A coloured armour plate for the front of a toy robot's forearm. The same piece must fit left and right arms.

Datum: the elbow's centre on the arm's seam; distances run down the forearm.
- Forearm core: round, radius 9.2 mm at 1 mm above the elbow, 10.7 at 6 below, 12.9 at 14, 14.7 at 22 and 15.3 at 27.2, where a wider cuff begins.
- Upper arm: of one piece with the core; from 2 to 7 mm above the elbow its front lies within 8 mm of the seam.
- Elbow caps: 11.4 mm discs on both sides, centred 0.6 mm below the elbow.
- The core's front has a 5.05 mm hole at 16.6 mm.
- Rear cover: a tube at the same place, with a 4.8 mm socket, 1.2 mm deep, at the seam. A 2.3 mm screw comes through it and reaches 5 mm past the seam.
- Handling and drops only; nothing may show on the front.
- 400,000 a year.

Nothing may show on the front, so the only fixing comes from behind. A 4.6 mm boss on the cover's inside passes through the core, and its spigot enters the rear cover's socket. The screw threads into its 1.8 mm pilot and draws the spigot down on the socket's floor, so the two covers close round the forearm without squeezing it.

The boss must not spoil the clean front. A pilot that stops 11.5 mm from the seam would leave 3.5 mm of solid plastic behind the face, 2.5 times the wall, and that would draw a sink mark. So the pilot runs right up to the wall, 13.6 mm from the seam, which leaves 1.4 mm. The boss's 1.7 mm ring still draws a mark, and the face has a fine texture, VDI 3400 Ref 30, to hide it. The texture ends 1 mm above the seam, because nearer to it the sides stand almost along the mould's pull and would scrape. The rear cover's designer is asked for the same texture, so that the two match.

The plate is ABS, moulded in its own colour, 1.4 mm thick, and lies 0.05 mm off the core. It ends by 27 mm, before the cuff. Round notches, 11.7 mm across, clear the elbow caps and stop the plate from turning.

Its outline is symmetrical about the forearm's axis, which is what lets one mould serve both arms. A groove 0.45 mm deep draws a separate elbow plate on its face without another part.

The model, in CadQuery:

```python
"""Forearm front cover.

The origin is the elbow's centre on the seam. The forearm runs down -y, and z points to the front.
"""

import math
import cadquery as cq

DRAFT = 1  # degrees, on walls
PIN_DRAFT = 0.6  # on ribs, bosses and bores
SEAM_DRAFT = 2  # on the spigot and its bore
FAR = 46  # deeper than any shell
LEAD_IN = 0.3
PILOT_D = 1.8
PILOT_L = 15
BOSS_D, SPIGOT = 4.6, 1.2  # the boss that takes the screw, and how far it enters the well's tube
ELBOW_CAP_D = 11.4
ELBOW_CAP_Y = -0.6
FOREARM = ((9.2, -1), (10.7, 6), (12.9, 14), (14.7, 22), (15.3, 27.2))  # radius, distance from the elbow
COVER_T, COVER_SCREW = 1.45, 16.6
COVER_EDGE = ((0, 6.4), (3, 6.2), (6.7, 2.8), (7.9, -2.2), (19, -3.6), (19, -26.6), (10.3, -27), (10.3, -24.8), (0, -24.9))
COVER_BADGE = ((0, 12), (5.8, 12), (5.8, 1), (4.4, -4.2), (0, -4.8))


def slope(degrees):
    return math.tan(math.radians(degrees))


def post(at, d, z0, z1, draft):
    """A round pin, d across at z0, that leans in by its draft toward z1."""
    long = abs(z1 - z0)
    cone = cq.Solid.makeCone(d / 2, d / 2 - long * slope(draft), long, cq.Vector(*at, z0), cq.Vector(0, 0, z1 - z0))
    return cq.Workplane(obj=cone)


def peg(at, d, z0, z1, draft):
    """A post with a lead-in at its tip."""
    shoulder = z1 - math.copysign(LEAD_IN, z1 - z0)
    tip = post(at, d - 2 * abs(shoulder - z0) * slope(draft), shoulder, z1, 45)
    return post(at, d, z0, shoulder, draft).union(tip)


def whole(half):
    """The closed outline of a symmetric right half."""
    return [*half, *((-x, y) for x, y in reversed(half) if x)]


def normals(points):
    """For each point of a clockwise outline, the shift that moves its sides out by 1."""
    sides = [(cq.Vector(*b) - cq.Vector(*a)).normalized() for a, b in zip(points, [*points[1:], points[0]])]
    outs = [cq.Vector(-s.y, s.x, 0) for s in sides]
    return [(a + b) * (1 / max(1 + a.dot(b), 0.5)) for a, b in zip([outs[-1], *outs], outs)]


def prism(outline, z0, z1, draft=DRAFT, spread=0):
    """A clockwise polygon, moved out by spread at z0, that leans in by its draft toward z1."""
    ends = ((z0, spread), (z1, spread - abs(z1 - z0) * slope(draft)))
    wires = [
        cq.Wire.makePolygon([cq.Vector(*p, z) + n * by for p, n in zip(outline, normals(outline))], close=True)
        for z, by in ends
    ]
    return cq.Workplane(obj=cq.Solid.makeLoft(wires, True))


def cover_bell(grow):
    """A half bell about the forearm's axis, carried on at each end."""
    bell = [(r + grow, -s) for r, s in FOREARM]
    head, tail = (bell[0][0] - 1, 9), (bell[-1][0] + 0.3, -30)
    return (
        cq.Workplane("XY")
        .moveTo(*bell[0])
        .spline(bell[1:], includeCurrent=True)
        .lineTo(*tail)
        .lineTo(0, tail[1])
        .lineTo(0, head[1])
        .lineTo(*head)
        .close()
        .revolve(180, (0, 0, 0), (0, -1, 0))
    )


at = (0, -COVER_SCREW)

# a groove outlines the elbow plate
groove = (
    prism(whole(COVER_BADGE), 0, 20, -DRAFT, 0.3)
    .cut(prism(whole(COVER_BADGE), 0, 20, spread=-0.3))
    .cut(cover_bell(COVER_T - 0.45))
)

spigot = peg(at, BOSS_D, 0, -SPIGOT, SEAM_DRAFT).cut(post(at, PILOT_D, 0, -SPIGOT, -SEAM_DRAFT))

skin = (
    cover_bell(COVER_T)  # its face is textured in the mould, down to 1 mm above the seam
    .cut(groove)
    .intersect(prism(whole(COVER_EDGE), 0, 20))
    .union(spigot)
)

# notches for the elbow caps
notches = cq.Workplane("YZ", origin=(0, ELBOW_CAP_Y, 0)).circle(ELBOW_CAP_D / 2 + 0.15).extrude(20, both=True)

# a screw boss that stands from the seam to the wall
boss = post(at, BOSS_D, 0, FAR, -PIN_DRAFT).cut(post(at, PILOT_D, 0, PILOT_L, PIN_DRAFT))

room = cover_bell(0.05).union(notches).cut(boss)  # the bell ends the pilot at the wall, so only the boss's ring backs the face

result = skin.cut(room)
```
